Each wheel axle of a sewer crawler needs a gear that takes up to 11 N m from its neighbours at about 47 rpm, in grease; 900 are needed a year. The axle is 15 mm in diameter with a 5 mm key standing 10 mm from the axis, and the gear is clamped between a 19.8 mm axle collar (datum 0) and a ball bearing's inner ring, 21.4 mm across, at 15 mm. It meshes with 24-tooth gears at 39 mm centres and, on the rear axles, an 18-tooth gear at 34.5 mm, all module 1.5 and 20°, inside a case 46.4 mm across whose walls stand at −2 and 7 mm, with a 35 mm opening beyond.

A 39 mm centre distance to 24 teeth of module 1.5 gives 28 teeth here, and 34.5 mm to 18 teeth agrees.

At 11 N m the tooth force is 11 / 0.021 = 524 N. On a 7.5 mm face, root stress is about 524 / (7.5 × 1.5 × 0.35) = 133 MPa. Case-hardening steel carries that and resists wear. The gear is turned, hobbed, hardened and ground.

The teeth lie from −1 to 6.5 mm, which leaves space to both walls. To start ahead of the collar, the gear has a 21 mm recess that slips over it. A 26 mm hub runs on through the opening and narrows to 20 mm at its end, so it presses only on the bearing's inner ring. The keyway runs right through, so it can be broached. Its corners reach 10.5 mm from the axis, as far as a 21 mm end would, and would leave a sliver there at most 0.3 mm thick, which could break off, hard, beside the bearing. At 20 mm the end lets the keyway open through it.

The part in build123d (millimetres):

```python
"""Axle gear. z is the distance from the crawler's middle plane; the axle collar, the brief's datum 0, is at z = 53."""

import math
from build123d import *

SIDES = (-1, 1)  # the two flanks of a tooth
CUT = Mode.SUBTRACT
AXLE_D = 15
AXLE_COLLAR = 53
MODULE = 1.5
AXLE_TEETH = 28
BACKLASH = 0.12
GEAR_IN = 52
GEAR_OUT = 59.5
OUTER_BEARING_Y = 68
Z = Vector(0, 0, 1)


def outline(corners):
    """A face through corners (x, y) or (x, y, break): a positive break is a chamfer, a negative one a radius."""
    points, edges, ends = [Vector(*c[:2]) for c in corners], [], []
    for k, corner in enumerate(corners):
        here, size = points[k], corner[2] if len(corner) > 2 else 0
        back, on = (points[k - 1] - here).normalized(), (points[(k + 1) % len(points)] - here).normalized()
        half = math.radians(back.get_angle(on)) / 2
        leg = size if size >= 0 else -size / math.tan(half)
        ends.append((here + back * leg, here + on * leg))
        if size > 0:
            edges.append(Edge.make_line(*ends[-1]))
        if size < 0:
            edges.append(Edge.make_three_point_arc(ends[-1][0], here + (back + on).normalized() * -size * (1 / math.sin(half) - 1), ends[-1][1]))
    edges += [Edge.make_line(a[1], b[0]) for a, b in zip(ends, ends[1:] + ends[:1]) if (a[1] - b[0]).length > 1e-6]
    return Face(Wire(edges))


def section(profile):
    """The half section of a round piece on z, from corners (diameter, z) or (diameter, z, break)."""
    return Plane.XZ * outline([(d / 2, *rest) for d, *rest in profile])


def flank(module, teeth, backlash):
    """One flank of a 20 degree involute tooth on +x, from root to tip, as (radius, angle)."""
    r = module * teeth / 2
    base, root, tip = r * math.cos(math.radians(20)), r - 1.25 * module, r + module
    involute = lambda at_r: math.tan(math.acos(base / at_r)) - math.acos(base / at_r)
    half = lambda at_r: math.pi / 2 / teeth - backlash / 2 / r + involute(r) - involute(max(at_r, base))
    low = max(base, root)
    return [(at_r, half(at_r)) for at_r in ([root] if root < base else []) + [low, (low + tip) / 2, tip]]


def gear(module, teeth, backlash):
    """The sketch of a gear with a tooth on +x."""
    side, edges, step = flank(module, teeth, backlash), [], math.tau / teeth
    polar = lambda r, a: (r * math.cos(a), r * math.sin(a))
    for k in range(teeth):
        up, down = ([polar(r, k * step + s * a) for r, a in side] for s in SIDES)
        edges += [Edge.make_line(*points[:2]) for points in (up, down) if len(side) > 3]
        edges += [Edge.make_three_point_arc(*points[-3:]) for points in (up, down)]
        edges.append(Edge.make_three_point_arc(up[-1], polar(side[-1][0], k * step), down[-1]))
        edges.append(Edge.make_three_point_arc(down[0], polar(side[0][0], (k + 0.5) * step), polar(side[0][0], (k + 1) * step - side[0][1])))
    return Face(Wire(edges))


def cut_teeth(module, teeth, backlash, z0, z1):
    """Hobs the blank that is being built, between z0 and z1."""
    gaps = Face(Wire.make_circle(module * (teeth + 6) / 2), [gear(module, teeth, backlash).outer_wire()])
    extrude(Plane.XY.offset(z0) * gaps, z1 - z0, dir=Z, mode=CUT)


def tip_d(module, teeth):
    return module * (teeth + 2)


def keyway(width, reach, z0, z1):
    return Solid.make_box(reach, width, z1 - z0, Plane((0, -width / 2, z0)))


AXLE_KEYWAY = 10.2
AXLE_BORE = AXLE_D + 0.02
AXLE_GEAR = [(AXLE_BORE, AXLE_COLLAR, 0.4), (21, AXLE_COLLAR), (21, GEAR_IN), (tip_d(MODULE, AXLE_TEETH), GEAR_IN), (tip_d(MODULE, AXLE_TEETH), GEAR_OUT), (26, GEAR_OUT), (26, OUTER_BEARING_Y - 0.5),
             (20, OUTER_BEARING_Y - 0.5), (20, OUTER_BEARING_Y), (AXLE_BORE, OUTER_BEARING_Y, 0.4)]  # the keyway opens through the 20 mm end, and leaves no sliver

with BuildPart() as wheel:
    revolve(section(AXLE_GEAR), Axis.Z)
    cut_teeth(MODULE, AXLE_TEETH, BACKLASH, GEAR_IN, GEAR_OUT)
    add(keyway(5.02, AXLE_KEYWAY, GEAR_IN, OUTER_BEARING_Y), mode=CUT)

result = wheel.part
```
